Twelve tubes (body 10.8, rim 13, length 40 mm, 3.5 g full) are to be spun at 14,500 rpm with at least 12,000 g at their bottoms, each pulling outward with about 360 N. Heights in mm count from the plane where the drive hub's cone, 20° a side and widening downward to 20, is 12.5 across: a nut of 28 clamps the rotor from above with about 500 N, run-up takes 0.12 N m, a cover of 84.9 diameter rests in the rotor at +12.5, and the surrounding bowl has a bore of 142.4, a floor at -30.6 that rises to -25.6 inside radius 51, and screw heads up to -22.5 at radius 34 to 42; the motor, 57 across, stands up through it to -16.3. Users lift the rotor out through a 136 opening and autoclave it at 121 °C for 20 minutes; 3,000 a year.

Speed sets the material: at the 62 mm rim a free ring would carry 2,810 × 94² = 25 MPa, against a yield near 500 MPa for 7075-T6. The 1.9 mm walls beside the bores carry more, so an overspeed test must confirm them. I forge the blank, since a 124 × 40 mm bar would weigh 1.36 kg for a 0.48 kg rotor, then turn, drill, hard-anodise and balance it.

The bores are 11.1 mm wide, lean 40° and start at 32.4 mm radius, which puts the mouths 16.8 mm apart for 13 mm rims. The samples run at about 58.3 mm: 0.0583 × 1,518² / 9.81 = 13,700 g. Both flanks follow the bores to keep the inertia low. The tubes' seat is a sphere about the point where the bores' axes meet, so each rim bears all round.

The cone centres the rotor and drives it: 500 × 0.15 × 0.008 / sin 20° = 1.8 N m.

CAD program (FreeCAD, mm):

```python
"""Rotor. z runs up the axis; the brief's heights count from z = 95.5."""

import FreeCAD as App
import Part
from FreeCAD import Vector
from math import hypot, radians, sqrt, tan

PLACES, TUBE_ANGLE, BORE_D, BORE_DEPTH = 12, 40, 11.1, 36.5  # takes 1.5 and 2 mL tubes
BORE_R, BORE_Z, BORE_BREAK, DISH_FOOT = 32.4, 103.5, 0.3, 98.5  # the middle of a bore's mouth, its chamfer, and the lower edge of the tubes' seat
ROTOR_R, ROTOR_FOOT, ROTOR_RIM_R, ROTOR_TOP, COVER_SEAT_R, COVER_SEAT_Z = 62, 70, 45.5, 110, 42.6, 108  # the cover clears the caps' hinges
HUB_Z, HUB_TOP, CONE_D, CONE_Z, CONE_ANGLE = 86, 96, 12.5, 95.5, 20  # the rotor seats on a cone in any position and is driven by it
TUBE_RIM_D = 13


def section(points):
    """The points (r, z) on the XZ plane."""
    return [Vector(r, 0, z) for r, z in points]


def turned(edges):
    """A solid about z from the edges of its half section."""
    return Part.Face(Part.Wire(edges)).revolve(Vector(0, 0, 0), Vector(0, 0, 1), 360)


def bore(k):
    """The mouth of a tube's bore, z out of it."""
    turn = App.Placement(Vector(0, 0, 0), App.Rotation(Vector(0, 0, 1), k * 360 / PLACES))
    return turn * App.Placement(Vector(BORE_R, 0, BORE_Z), App.Rotation(Vector(0, 1, 0), -TUBE_ANGLE))


DISH_Z = BORE_Z + BORE_R / tan(radians(TUBE_ANGLE))
DISH_R = hypot(BORE_R, DISH_Z - BORE_Z, TUBE_RIM_D / 2)


def dish(z):
    """The tubes' seat is a sphere about the point where the bores' axes meet, so that each rim bears all round."""
    return sqrt(DISH_R**2 - (DISH_Z - z) ** 2), z


def cone(z):
    return CONE_D / 2 + (CONE_Z - z) * tan(radians(CONE_ANGLE)), z


ROTOR_UNDERSIDE = [cone(CONE_Z), cone(HUB_Z), (37.4, HUB_Z), (50.8, ROTOR_FOOT), (ROTOR_R - 4, ROTOR_FOOT), (ROTOR_R, ROTOR_FOOT + 4)]
ROTOR_OUTSIDE = [(ROTOR_R, 79.8), (ROTOR_RIM_R, 99.5), (ROTOR_RIM_R, ROTOR_TOP - 0.6), (ROTOR_RIM_R - 0.6, ROTOR_TOP)]  # both flanks follow the bores with a wall of 1.9
ROTOR_DISH = [(COVER_SEAT_R + 0.8, ROTOR_TOP), (COVER_SEAT_R, ROTOR_TOP - 0.8), (COVER_SEAT_R, COVER_SEAT_Z), dish(COVER_SEAT_Z)]
ROTOR_HUB = [dish(DISH_FOOT), (23.5, HUB_TOP), (CONE_D / 2, HUB_TOP)]
ROTOR_BLEND = 4


def drilled(d, depth, chamfer):
    """A blind hole down from z = 0, with the drill's point and a chamfered mouth."""
    points = [(0, 0), (d / 2 + chamfer, 0), (d / 2, -chamfer), (d / 2, -depth), (0, -depth - 0.3 * d), (0, 0)]
    return turned(Part.makePolygon(section(points)).Edges)


outer = Part.makePolygon(section(ROTOR_UNDERSIDE + ROTOR_OUTSIDE + ROTOR_DISH))
seat = Part.Arc(*section([dish(COVER_SEAT_Z), dish((COVER_SEAT_Z + DISH_FOOT) / 2), dish(DISH_FOOT)])).toShape()
hub = Part.makePolygon(section(ROTOR_HUB + ROTOR_UNDERSIDE[:1]))
rotor = turned(outer.Edges + [seat] + hub.Edges)

# the corners under the hub and at the foot of the rim are rounded
corners = [ROTOR_UNDERSIDE[2], ROTOR_OUTSIDE[1]]
blended = [
    e
    for e in rotor.Edges
    if isinstance(e.Curve, Part.Circle)
    and any(abs(e.Curve.Radius - r) < 1e-3 and abs(e.Curve.Center.z - z) < 1e-3 for r, z in corners)
]
rotor = rotor.makeFillet(ROTOR_BLEND, blended)

hole = drilled(BORE_D, BORE_DEPTH, BORE_BREAK)
rotor = rotor.cut([hole.transformed(bore(k).toMatrix()) for k in range(PLACES)])

result = rotor
Part.show(result)
```
